Your part holds and shields the camera at the nose of a racing quadcopter. 200 a year, so no tooling money.

Datum: midway between the two front posts, on the underside of the top plate, x rearward, z up. The posts below it are at y = ±14.5, 6 mm thick for 7.5 mm, then 4.5 mm. Their 5.7 mm screw heads lie on top. The plate is 2 mm thick. It has a 21 mm wide notch, open to the front and ending at x = 12.75, and 3 mm wide slots at y = ±10.5 whose front ends are centred at x = 16.95.

The camera is 19 mm wide with M2 side screws and a 14 mm lens barrel, and looks up at 45 degrees. Propellers of 127 mm turn about (-45.75, ±72.5); stay 5 mm away from them. A gate can hit the front with 100 N. The part must stay on the loose plate until the plate goes over the posts.

Ring, hood, ears and post grips would be several pieces if cut from sheet. Printed in PA12 they are one, with no mould.

The ring's 14.5 mm opening clears the lens barrel by 0.25 mm all round. Behind it, two 1.6 mm ears stand 19.4 mm apart, with 2.2 mm holes 12 mm behind the lip. The hood runs back from the ring on to the plate.

Two sleeves carry part of the knock straight into the posts. They are bored 5.9 mm and slit down the back, because nylon grips by bending open. At 9.3 mm outside they pass the propellers by 5.7 mm.

A groove takes the plate, and a stop meets the end of its notch. Under the plate, two spring fingers 1.4 mm thick carry 45 degree nubs. These click into the slots and pull the stop home, so the mount stays on the loose plate. The price of nylon is that it holds the camera rigidly and doesn't cushion it.

The part in CadQuery (millimetres):

```python
"""Camera mount.

Its origin is the middle of the lip, and z runs back along the lens; the plane "deck" is the brief's datum.
NOTCH_X and DETENT_SLOT are measured from the middle of the frame, which lies POST_X behind that datum.
"""

import cadquery as cq

PLATE_T = 2  # top plate
POST_X, POST_Y = 73.5 / 2, 29 / 2
NOTCH_X, NOTCH_HALF, NOTCH_R = -24, 10.5, 3  # where the camera notch ends, its half width and corner radius
DETENT_SLOT = (-19.8, -18.3, 10.5)  # the short slots beside the hood
TOP_SLOT_W = 3
POST_D = 6
PRINT_GAP = 0.3  # under the top plate and in its notch, where a print neither seats nor springs
POST_GRIP, BORE_LEAD_IN = 0.1, 0.5  # each bore is drilled this much under its post, and springs open on it
POST_BORE = POST_D - POST_GRIP
SLIT_W = 1.2  # down the back of each sleeve: nylon grips by bending where TPU would stretch
GROOVE_LEAD_IN = 0.4
END_POSTS = [(0, POST_Y, -PRINT_GAP), (0, -POST_Y, -PRINT_GAP)]  # where the sleeves begin
CAMERA_TILT = 45
LENS = cq.Location((-2.5, 0, 0.8), (0, 1, 0), 90 + CAMERA_TILT)  # from between the front posts, on the top plate's underside
RING_R, LENS_R = 10.4, 14.5 / 2  # clears the 14 mm barrel of an M12 lens
RING_CHAMFER, RING_L = 0.8, 3
BARREL_R, BARREL_L, BARREL_WALL = 12.5, 8.5, 3
HOOD_X, HOOD_R = 6.7, 13
HOOD_ROWS = [(0.5, 10.2, 10.2), (3, 12.2, 11.4), (6, 15.8, 13.2), (10, 18.8, 15.4), (16, 20, 17.8)]  # behind the lip, half width, half height
SLEEVE_D, SLEEVE_L, SLEEVE_ROUND = 9.3, 9.9, 0.6
CAMERA_W, CAMERA_L, CAMERA_CORNER = 19.4, 20, 1  # room for a 19 mm micro camera
CAMERA_SCREW_DEPTH, M2_HOLE = 12, 2.2
M2_HEAD_ROOM = 4
EAR_R, EAR_T = 3.3, 1.6
STOP_L, STOP_W, STOP_H = 4, 14, 1.5  # meets the end of the plate's notch when the sleeves lie under the screw holes
FINGER_W, FINGER_T = 3, 1.4  # a leaf spring under each side of the plate draws the hood down on it
NUB_H, NUB_PRELOAD = 0.4, 0.2  # a 45 degree nub clicks into the short slot, and is drawn into its rim: it pulls the mount to its stop


def post_grip(length):
    """What is cut from a sleeve, from its top down: bore, lead-in and slit."""
    return (
        cq.Workplane("XY", origin=(0, 0, -length))
        .circle(POST_BORE / 2)
        .extrude(length)
        .union(cq.Solid.makeCone(POST_BORE / 2 + BORE_LEAD_IN, POST_BORE / 2, BORE_LEAD_IN, cq.Vector(0, 0, -length)))
        .union(
            cq.Workplane("XY", origin=(0, 0, -length)).box(POST_D, SLIT_W, length, centered=(False, True, False))
        )
    )


deck = cq.Plane(LENS.inverse)  # the top plate's underside, between the front posts
screw_x, _, screw_z = (LENS * cq.Location((0, 0, CAMERA_SCREW_DEPTH))).toTuple()[0]
flank = cq.Plane(deck.origin, deck.xDir, deck.yDir * -1)
sleeves = [deck.location * cq.Location(place) for place in END_POSTS]
nub_x, nub_y = DETENT_SLOT[0] + POST_X, DETENT_SLOT[2]
nub_r, nub_h = TOP_SLOT_W / 2 + NUB_PRELOAD + PRINT_GAP, NUB_H + NUB_PRELOAD + PRINT_GAP

# hood, which flows from the lip down to the top plate
rows = [
    cq.Workplane("XY", origin=(0, 0, depth)).ellipse(width, height, rotation_angle=90).val()
    for depth, width, height in HOOD_ROWS
]
plan = (
    cq.Workplane("XY", origin=(HOOD_X, 0, PLATE_T))
    .circle(HOOD_R)
    .extrude(HOOD_R)
    .edges("<Z")
    .chamfer(GROOVE_LEAD_IN)
)
mount = cq.Workplane(obj=cq.Solid.makeLoft(rows)).intersect(cq.Workplane(obj=plan.val().moved(deck.location)))

# barrel round the lens
mount = mount.union(cq.Solid.makeCone(RING_R, BARREL_R, BARREL_L))

# sleeves, each with an ear for the camera's screw
sleeve = cq.Workplane("XY").circle(SLEEVE_D / 2).extrude(-SLEEVE_L).edges("%CIRCLE").fillet(SLEEVE_ROUND)
for place in sleeves:
    mount = mount.union(cq.Workplane(obj=sleeve.val().moved(place)))
for offset in (CAMERA_W / 2, -CAMERA_W / 2 - EAR_T):
    ear = (
        cq.Workplane(flank)
        .workplane(offset=offset)
        .moveTo(screw_x / 2, -PRINT_GAP - SLEEVE_L / 2)
        .rect(screw_x, SLEEVE_L)
        .extrude(EAR_T)
        .moveTo(screw_x, screw_z)
        .circle(EAR_R)
        .extrude(EAR_T)
    )
    mount = mount.union(ear)

# groove for the top plate, and the stop in its notch
notch = (
    cq.Sketch()
    .rect(2 * (POST_X + NOTCH_X - PRINT_GAP), 2 * (NOTCH_HALF - PRINT_GAP))
    .vertices()
    .fillet(NOTCH_R)
)
tongue = cq.Workplane(deck).workplane(offset=-PRINT_GAP).placeSketch(notch).extrude(PLATE_T + PRINT_GAP)
groove = (
    cq.Workplane(deck)
    .workplane(offset=-PRINT_GAP)
    .rect(2 * POST_X, 2 * POST_X)
    .extrude(PLATE_T + PRINT_GAP)
    .cut(tongue)
)
stop = (
    cq.Workplane(deck)
    .workplane(offset=PLATE_T - STOP_H)
    .center(POST_X + NOTCH_X - STOP_L, 0)
    .box(STOP_L, STOP_W, STOP_H, centered=(False, True, False))
)
mount = mount.cut(groove).union(stop)

# spring fingers with their nubs
for side in (1, -1):
    finger = (
        cq.Workplane(deck)
        .workplane(offset=-PRINT_GAP)
        .moveTo(nub_x / 2, side * (CAMERA_W + FINGER_W) / 2)
        .rect(nub_x, FINGER_W)
        .extrude(-FINGER_T)
        .moveTo(nub_x, side * nub_y)
        .circle(CAMERA_W / 2 + FINGER_W - nub_y)
        .extrude(-FINGER_T)
    )
    nub = cq.Solid.makeCone(nub_r, nub_r - nub_h, nub_h)
    mount = mount.union(finger).union(
        nub.moved(deck.location * cq.Location((nub_x, side * nub_y, -PRINT_GAP)))
    )

# lens bore and room for the camera's body
bore = (
    cq.Workplane("XZ")
    .polyline(
        [
            (0, 0),
            (LENS_R + RING_CHAMFER, 0),
            (LENS_R, RING_CHAMFER),
            (LENS_R, RING_L),
            (BARREL_R - BARREL_WALL, BARREL_L),
            (0, BARREL_L),
        ]
    )
    .close()
    .revolve(360, (0, 0, 0), (0, 1, 0))
)
room = (
    cq.Workplane("XY", origin=(0, 0, BARREL_L))
    .rect(CAMERA_W, CAMERA_W)
    .extrude(CAMERA_L)
    .edges("|Z")
    .fillet(CAMERA_CORNER)
)
mount = mount.cut(bore).cut(room)

# bores for the posts and the camera's screws
grip = post_grip(SLEEVE_L)
for place in sleeves:
    mount = mount.cut(cq.Workplane(obj=grip.val().moved(place)))
for side in (1, -1):
    face = cq.Plane((0, side * (CAMERA_W / 2 + EAR_T + SLEEVE_D), CAMERA_SCREW_DEPTH), (1, 0, 0), (0, side, 0))
    mount = mount.copyWorkplane(cq.Workplane(face)).cboreHole(
        M2_HOLE, M2_HEAD_ROOM, SLEEVE_D, depth=SLEEVE_D + 2 * EAR_T
    )

result = mount
```
